- Front face of a cranked frame post on an underwater vehicle. It ties the post's two side plates together along their front edges.
- The plates are aluminium, 10 mm thick, 40 mm apart inside and 60 mm over their outsides.
- Their front edges start at the toe, which is the datum (0, 0). They run to a knee at 250 mm aft and 128 mm up, rounded to a 120 mm radius, then to a point 44 mm forward of the toe and 1,113 mm up.
- Load: knocks from ahead, and up to 2.8 kN pushed aft at the top of the post.
- Sea water.
- 24 a year.

Two separate plates would each twist alone under a push from the side. A strip along both front edges makes them one channel, so it is 60 mm wide and covers both edges fully.

I cut it by laser from 5 mm 5052, which bends well and welds to the plates. At the knee its inner radius is about 115 mm, too large for an ordinary brake tool, so it is rolled there. The path stands 0.2 mm off the plates' edges, so a small error in the roll doesn't hold it away from them.

Two slots of 62 × 28 mm lie in the long upper face. At 28 mm wide they fit inside the 40 mm between the plates and leave the weld lines whole. A 24 mm drain hole goes through the toe.

CAD program (CadQuery, mm):

```python
"""Post strip. The bright front face of the post, rolled at its knee.

+y is aft, z is up, and x = 0 is the middle of the strip's width. The toe, the brief's datum, lies at y = -655, z = 112.
"""

import math
import cadquery as cq

BOX_W = 60
POST_FRONT = [(-655, 112), (-405, 240), (-718, 1290)]
KNEE_R = 120
POST_STRIP, POST_SLOT_Z, POST_NECK, POST_DRAIN, POST_DRAIN_Z = 5, (865, 1167), 1225, 24, 160
GAP = 0.2
X = cq.Vector(1, 0, 0)
Z = cq.Vector(0, 0, 1)


def on_line(p, way, z):
    """The point at height z on a line through p, in (y, z)."""
    return p + way * ((z - p.y) / way.y)


def in_space(p):
    """A (y, z) point or direction in the part's frame."""
    return cq.Vector(0, p.x, p.y)


toe, knee, brow = [cq.Vector(y, z) for y, z in POST_FRONT]
foot_way, shin_way = (knee - toe).normalized(), (brow - knee).normalized()
foot_normal, shin_normal = Z.cross(foot_way), Z.cross(shin_way)
neck = on_line(knee, shin_way, POST_NECK)

# The bends of both faces of the sheet share one centre.
tangent = KNEE_R * math.tan(foot_way.getAngle(shin_way) / 2)
centre = knee - foot_way * tangent + foot_normal * KNEE_R


def beside(gap):
    """Toe, start, middle and end of the bend, and neck, moved to the left of the post's front by gap."""
    radius = KNEE_R - gap
    return (
        toe + foot_normal * gap,
        centre - foot_normal * radius,
        centre - (foot_normal + shin_normal).normalized() * radius,
        centre - shin_normal * radius,
        neck + shin_normal * gap,
    )


front = beside(GAP)
back = beside(GAP + POST_STRIP)

strip = (
    cq.Workplane("YZ")
    .moveTo(front[0].x, front[0].y)
    .lineTo(front[1].x, front[1].y)
    .threePointArc(front[2].toTuple()[:2], front[3].toTuple()[:2])
    .lineTo(front[4].x, front[4].y)
    .lineTo(back[4].x, back[4].y)
    .lineTo(back[3].x, back[3].y)
    .threePointArc(back[2].toTuple()[:2], back[1].toTuple()[:2])
    .lineTo(back[0].x, back[0].y)
    .close()
    .extrude(BOX_W / 2, both=True)
)

for z in POST_SLOT_Z:
    plane = cq.Plane(in_space(on_line(front[4], shin_way, z)), in_space(shin_way), in_space(shin_normal))
    strip = strip.cut(cq.Workplane(plane).slot2D(62, 28).extrude(2 * POST_STRIP, both=True))

plane = cq.Plane(in_space(on_line(front[0], foot_way, POST_DRAIN_Z)), X, in_space(foot_normal))
strip = strip.cut(cq.Workplane(plane).circle(POST_DRAIN / 2).extrude(2 * POST_STRIP, both=True))

result = strip
```
